- Sliding jaw of a squeeze wrench, at the lower left of the head. It presses on one flat of a nut.
- Datum: gripping face x = 0 when open, x outward, z = 0 at the cam ring's mid-plane. Nut centre at x = −10.15; travel 4.4 mm inward, with neighbours at 60° doing the same.
- Ring: 3.9 mm thick, from x = 3.05 outward.
- Plates: inner faces at z = ±2.05, outer faces at z = ±4.55. Guide 4.65 mm wide, ending at x = 13.35, and 7 mm wide up to x = 2.7.
- Front plate recess: floor at z = 3.55, narrowing to a rounded point at x = 6.8.
- Drive pin: 3 mm, at x = 10.85, entered from the front. Its 8 mm head must run just clear of the front plate; its knurled tip is pressed in at the back.
- Load: about 1.5 kN outward, 6.5 N m about the nut's centre.
- Quantity: 50,000 a year.

The recess ends in a point, so the front flange does too. It is 1.4 mm thick, 6.5 mm wide for the first millimetre, and comes to its point at x = 5.35. Further out, the pin's 8 mm head spans the guide and keeps the jaw from dropping back.

With no flange over the pin, the front arm would be only 1.65 mm high beside a 0.73 mm wall. I add a boss, 6 mm long and as wide as the 4.5 mm arm, which rises through the guide and makes the arm 2.65 mm high there. It ends 0.15 mm above the plate, so the head seats on the boss and doesn't rub.

The rest is a U round the ring, with a 2.4 mm bridge and a rear flange. The hole is 3.05 mm, then 2.9 mm over the last 2 mm, where the pin's tip grips. It is moulded from 420 stainless powder, with the hole cored, and hardened.

CAD program (FreeCAD, mm):

```python
"""Short jaw."""

import FreeCAD as App
import Part
from FreeCAD import Vector

plate_t = 2.5
inner_t = 3.9
play = 0.1
gap = inner_t + 2 * play
face_z = gap / 2 + plate_t
open_r = 10.15
jaw_w = 6.5
arm_w = 4.5
bridge = 2.4
flange_t, flange_play = 1.4, 0.15
root_r = 0.5
pin_d = 3
pin_hole = 3.05
knurl_l, knurl_tight = 2, 0.1  # each pin's soft knurl is pressed into its jaw's rear flange
long_pin_r = 21
tail, tail_r = 2.3, 1.5  # the guides' round corners keep the plates from cracking
boss_l = 6  # under the large head; it stiffens the short jaw's wall round its pin
point_r, point_land = 15.5, 1
slide_play = 0.15  # in guides and slots
guide_w = arm_w + slide_play
recess_depth = 1
floor_z = face_z - recess_depth
arm_front = floor_z + flange_play
jaw_front, jaw_back = arm_front + flange_t, -face_z - flange_play - flange_t
large_head_z = arm_front + recess_depth
BEYOND = 80


def edges_along(shape, axis):
    return [e for e in shape.Edges if abs(e.tangentAt(e.FirstParameter).dot(axis)) > 0.999]


def jaw_body(reach):
    """A U that straddles the cam ring, with a flange behind the rear plate. X runs outward from the gripping face."""
    height = arm_front - jaw_back
    arm = Part.makeBox(reach + tail, arm_w, height, Vector(0, -arm_w / 2, jaw_back))
    corners = [e for e in edges_along(arm, Vector(0, 0, 1)) if e.CenterOfMass.x > reach]
    arm = arm.makeFillet(tail_r, corners)
    tee = Part.makeBox(bridge, jaw_w, height, Vector(0, -jaw_w / 2, jaw_back)).fuse(arm).removeSplitter()
    roots = [
        e
        for e in edges_along(tee, Vector(0, 0, 1))
        if abs(e.CenterOfMass.x - bridge) < 0.1 and abs(e.CenterOfMass.y) < guide_w / 2
    ]
    tee = tee.makeFillet(root_r, roots)

    right, left = Vector(reach, -jaw_w / 2, jaw_back), Vector(reach, jaw_w / 2, jaw_back)
    sides = Part.makePolygon([left, Vector(0, jaw_w / 2, jaw_back), Vector(0, -jaw_w / 2, jaw_back), right])
    end = Part.Arc(right, Vector(reach + jaw_w / 2, 0, jaw_back), left).toShape()
    flange = Part.Face(Part.Wire(sides.Edges + [end])).extrude(Vector(0, 0, flange_t))

    slot = Part.makeBox(BEYOND, 2 * jaw_w, gap, Vector(bridge, -jaw_w, -gap / 2))
    slot = slot.makeFillet(root_r, edges_along(slot, Vector(0, 1, 0)))
    return tee.fuse(flange).cut(slot)


reach = long_pin_r - open_r
outline = [(0, -jaw_w / 2), (point_land, -jaw_w / 2), (point_r - open_r, 0), (point_land, jaw_w / 2), (0, jaw_w / 2)]
corners = [Vector(x, y, arm_front) for x, y in outline]
point = Part.Face(Part.makePolygon(corners + corners[:1])).extrude(Vector(0, 0, flange_t))

boss = Part.makeBox(
    boss_l, arm_w, large_head_z - arm_front, Vector(reach + tail - boss_l, -arm_w / 2, arm_front)
)
boss = boss.makeFillet(tail_r, edges_along(boss, Vector(0, 0, 1)))

knurl_hole = Part.makeCylinder((pin_d - knurl_tight) / 2, jaw_front - jaw_back, Vector(reach, 0, jaw_back))
clear_hole = Part.makeCylinder(
    pin_hole / 2, jaw_front - jaw_back - knurl_l, Vector(reach, 0, jaw_back + knurl_l)
)
jaw = jaw_body(reach).multiFuse([point, boss]).removeSplitter()
jaw = jaw.cut(knurl_hole).cut(clear_hole)

result = jaw
Part.show(result)
```
